The first gear of a small servo sits on the motor's shaft, which is 1.5 mm across, knurled, and turns at up to 19,300 rpm, on the highest supply of 7.2 V. Heights are from the case deck. The shaft ends at 2.3 mm, and the motor's bush ends 0.2 mm below the deck. The gear drives a wheel of 50 teeth, module 0.3, pressure angle 20°, profile shift −0.4, whose axis is 9.00 mm away and whose teeth lie between 0.5 and 1.7 mm; the stage must reduce 5:1. A hood of the case surrounds the shaft, 4.7 mm wide at the deck and 4.4 mm at its roof, 2.7 mm up. Stall torque at that voltage is 7.6 mN·m, in both directions. It runs in grease, in a case used at up to 55 °C. Two per product make 100,000 a year.

A 5:1 step on a 50-tooth wheel means 10 teeth at module 0.3. So few teeth would be undercut when hobbed, so the profile is shifted by +0.4, which also suits the wheel's −0.4 at 9.00 mm centres. The tips are then 3.84 mm across and clear the hood.

The load is light: 7.6 mN·m at 1.5 mm radius is 5.1 N. Brass C360 carries it and turns and hobs cleanly from bar.

The bore is 1.45 mm, tight on the knurled 1.5 mm shaft, so no key or screw is needed. That leaves 0.5 mm of metal under the tooth roots.

The pinion is 2.2 mm long, from 0.1 to 2.3 mm above the deck. It overlaps the wheel by 0.4 mm below and 0.6 mm above, so the full face stays in mesh when the motor's shaft floats, and the bore gets more length to grip.

The model, in CadQuery:

```python
"""Motor pinion; z = 0 is its lower end, 0.1 mm above the case deck."""

import math
import cadquery as cq

PRESSURE_ANGLE = 20
STAGES = ((0.3, 10, 50, 0.4, -0.4, 0.06), (0.3, 11, 52, 0.35, -0.35, 0.06), (0.4, 10, 37, 0.4, -0.27, 0.04), (0.5, 13, 32, 0.25, -0.25, 0.04))
MOTOR_PINION_L, MOTOR_PINION_BORE = 2.2, 1.45  # pressed on the shaft's knurl


def tip_radius(module, teeth, shift, _backlash):
    return module * (teeth / 2 + 1 + shift)


def toothed(module, teeth, shift, backlash):
    """Outline of an involute spur gear with a tooth on +x."""
    pressure = math.radians(PRESSURE_ANGLE)
    pitch = module * teeth / 2
    base, tip, root = pitch * math.cos(pressure), tip_radius(module, teeth, shift, backlash), pitch - module * (1.25 - shift)
    thickness = module * (math.pi / 2 + 2 * shift * math.tan(pressure)) - backlash

    def half_tooth(r):
        roll = math.acos(min(base / r, 1))
        return thickness / (2 * pitch) + math.tan(pressure) - pressure - math.tan(roll) + roll

    def at(r, turn):
        return r * math.cos(turn), r * math.sin(turn)

    start = max(base, root + 0.25 * module)  # where the flank leaves the root fillet
    radii = [start + (tip - start) * f for f in (0, 0.15, 0.4, 0.7, 1)]
    flank, spread, step = half_tooth(start), 0.22 * module / root, 2 * math.pi / teeth
    fillet_r, fillet_turn = root + 0.35 * (start - root), flank + 0.3 * spread

    outline = cq.Workplane("XY").moveTo(*at(root, -flank - spread))
    for middle in (k * step for k in range(teeth)):
        rising = [at(r, middle - half_tooth(r)) for r in radii]
        falling = [at(r, middle + half_tooth(r)) for r in reversed(radii)]
        outline = (
            outline
            .threePointArc(at(fillet_r, middle - fillet_turn), rising[0])
            .spline(rising[1:], includeCurrent=True)
            .threePointArc(at(tip, middle), falling[0])
            .spline(falling[1:], includeCurrent=True)
            .threePointArc(at(fillet_r, middle + fillet_turn), at(root, middle + flank + spread))
            .threePointArc(at(root, middle + step / 2), at(root, middle + step - flank - spread))
        )
    return outline.close()


def pinion_of(stage):
    module, teeth, _, shift, _, _ = STAGES[stage]
    return module, teeth, shift, 0


bore = cq.Workplane("XY").circle(MOTOR_PINION_BORE / 2).extrude(MOTOR_PINION_L)
pinion = toothed(*pinion_of(0)).extrude(MOTOR_PINION_L).cut(bore)

result = pinion
```
